One plate carries the small devices behind a robot joint's motor. Heights are from its underside; angles from the wire outlet, counter-clockwise seen from above.

- Six posts, M3, radius 66, from 30° every 60°. Housing wall: radius 71.7.
- Centre: flanged bearing, 23 mm, pressed in.
- 180°: an encoder reader on each face, with shared M2 screws 25 mm out, 6 mm either side; leads go outwards.
- 120°: a solenoid, 12 mm wide, stands from 3.5 to 28.5 mm. Its base faces inwards at radius 57.2, with two M2 screws: one 8.5 mm up, 3 mm off centre towards 150°, the other 23.5 mm up, 3 mm off centre towards 90°. It pushes a pin below the plate.
- 270°: a heat block gives off 8 W; two M3, 27 mm out, 18 mm either side.
- Cable ties at 0° and 240°, radius 63.5. At 0° a clip-on guard needs a 5 mm wide, 22 mm high upright with a 1.8 mm hole 18.5 mm up. The guard, 9.4 mm wide, passes down through the plate in front of it. An 18 mm plug passes beside the upright before the guard goes on.

Volume: 10,000 a year.

Everything here either lies flat or stands upright, which suits one stamped and bent sheet. 5052-H32 bends at a 1.6 mm inner radius in 1.52 mm sheet without cracking, and carries the block's heat out to the posts.

The disc is 140 mm across and leaves 1.7 mm to the wall. Three tabs are bent up at its edge. The one at 120° is 12 mm wide and 28.5 mm high, so the solenoid's whole base lies on it; the sheet is cut away in front, and the push rod reaches the pin. The tabs for cable ties are 5 mm wide, 22 mm high at 0° and 10 mm at 240°. Notches reach 2.5 mm past each tab's sides, so the bends do not tear, and the guard at 0° has 0.3 mm to the notch's near side.

At 0° the notch runs on to about 20°, which lets the plug through. A 10 mm notch at 180° takes the readers' leads. The centre hole is 22.98 mm, a light press for the bearing. Punching alone strays by more than this press of 0.02 mm, so the hole is punched small and reamed.

The part in CadQuery (millimetres):

```python
"""Large mounting plate."""

import math
import cadquery as cq

CLOSE = 0.02
CLEARANCE = {2: 2.4, 3: 3.4}
TAIL_D = 23
SHEET, BEND_R = 1.52, 1.6  # mounting plates and brake wheels
READER_SCREWS = [(25, -6), (25, 6)]
SOLENOID = (12.6, 12, 25)
SOLENOID_LIFT = 3.5
SOLENOID_SCREWS = [(3, 5), (-3, 20)]
SOLENOID_AXIS = SOLENOID[0] / 2
TIE_TAB, TIE_TAB_H, TAB_ROOT, TAB_RELIEF, WIRE_NOTCH, READER_NOTCH = 5, 10, 4.7, 2.5, 10, 5
PORT_TAB_H, PLUG_WAY = 22, 18  # the bus is tied above the board, and its JST VH plug passes plate and board beside that tab
GUARD_PIP = 1.8
TIE_DROP = 3.5
HEAT_ROW = -27
HEAT_SCREWS = (-18, 18)

d = 151  # barrel
post_r = 66
posts = (30, 90, 150, 210, 270, 330)  # angles of the lid screws
solenoid_at = 120
readers_at = 180
phases_at = 240
pin_r = post_r - 2.5
plate_r = post_r + 4
tie_r = post_r - 2.5  # outer face of the tie tabs
solenoid_face = pin_r - SOLENOID_AXIS


def polar(r, degrees, z=0):
    return (r * math.cos(math.radians(degrees)), r * math.sin(math.radians(degrees)), z)


def plate_tabs():
    """Angle, outer face, width and height of the solenoid's tab and of the two that take cable ties."""
    return [
        (solenoid_at, solenoid_face, SOLENOID[1], SOLENOID_LIFT + SOLENOID[2]),
        (0, tie_r, TIE_TAB, PORT_TAB_H),
        (phases_at, tie_r, TIE_TAB, TIE_TAB_H),
    ]


def port_notch():
    """Round the tie tab over the side port, and on for the bus plug."""
    root, side = tie_r - TAB_ROOT, -TIE_TAB / 2 - TAB_RELIEF
    angle = math.degrees((TIE_TAB / 2 + PLUG_WAY) / root)
    return (
        cq.Workplane("XY")
        .polyline([(d, side), polar(d, angle)[:2], polar(root, angle)[:2], (root, TIE_TAB / 2), (root, side)])
        .close()
        .extrude(SHEET)
        .edges("|Z")
        .edges("<X or <Y")
        .fillet(1)
    )


def rim_notch(angle, r, width):
    return (
        cq.Workplane("XY")
        .box(d / 2, width, SHEET, centered=(False, True, False))
        .edges("|Z")
        .fillet(1)
        .translate((r, 0, 0))
        .rotate((0, 0, 0), (0, 0, 1), angle)
    )


def bent_tab(angle, face, width, height):
    root, bend = face - TAB_ROOT, BEND_R + SHEET
    return (
        cq.Workplane("XZ")
        .moveTo(root, 0)
        .lineTo(face - bend, 0)
        .tangentArcPoint((face, bend), relative=False)
        .lineTo(face, height)
        .lineTo(face - SHEET, height)
        .lineTo(face - SHEET, bend)
        .tangentArcPoint((face - bend, SHEET), relative=False)
        .lineTo(root, SHEET)
        .close()
        .extrude(width / 2, both=True)
        .rotate((0, 0, 0), (0, 0, 1), angle)
    )


def tab_plane(angle, face):
    return cq.Workplane(cq.Plane(origin=polar(face, angle), xDir=polar(1, angle + 90), normal=polar(1, angle)))


plate = cq.Workplane("XY").circle(plate_r).extrude(SHEET).cut(port_notch())
plate = plate.cut(rim_notch(readers_at, post_r - READER_NOTCH, WIRE_NOTCH))
for angle, face, width, height in plate_tabs():
    if angle:
        plate = plate.cut(rim_notch(angle, face - TAB_ROOT, width + 2 * TAB_RELIEF))
    plate = plate.union(bent_tab(angle, face, width, height))

readers = [polar(math.hypot(x, y), readers_at + math.degrees(math.atan2(y, x)))[:2] for x, y in READER_SCREWS]
plate_holes = [
    ([(0, 0)], TAIL_D - CLOSE),
    ([polar(post_r, a)[:2] for a in posts], CLEARANCE[3]),
    (readers, CLEARANCE[2]),
    ([(x, HEAT_ROW) for x in HEAT_SCREWS], CLEARANCE[3]),
]
for points, diameter in plate_holes:
    plate = plate.cut(cq.Workplane("XY").pushPoints(points).circle(diameter / 2).extrude(SHEET))

plate = plate.cut(
    tab_plane(solenoid_at, solenoid_face)
    .pushPoints([(y, SOLENOID_LIFT + z) for y, z in SOLENOID_SCREWS])
    .circle(CLEARANCE[2] / 2)
    .extrude(-SHEET)
)
plate = plate.cut(tab_plane(0, tie_r).center(0, PORT_TAB_H - TIE_DROP).circle(GUARD_PIP / 2).extrude(-SHEET))

result = plate
```
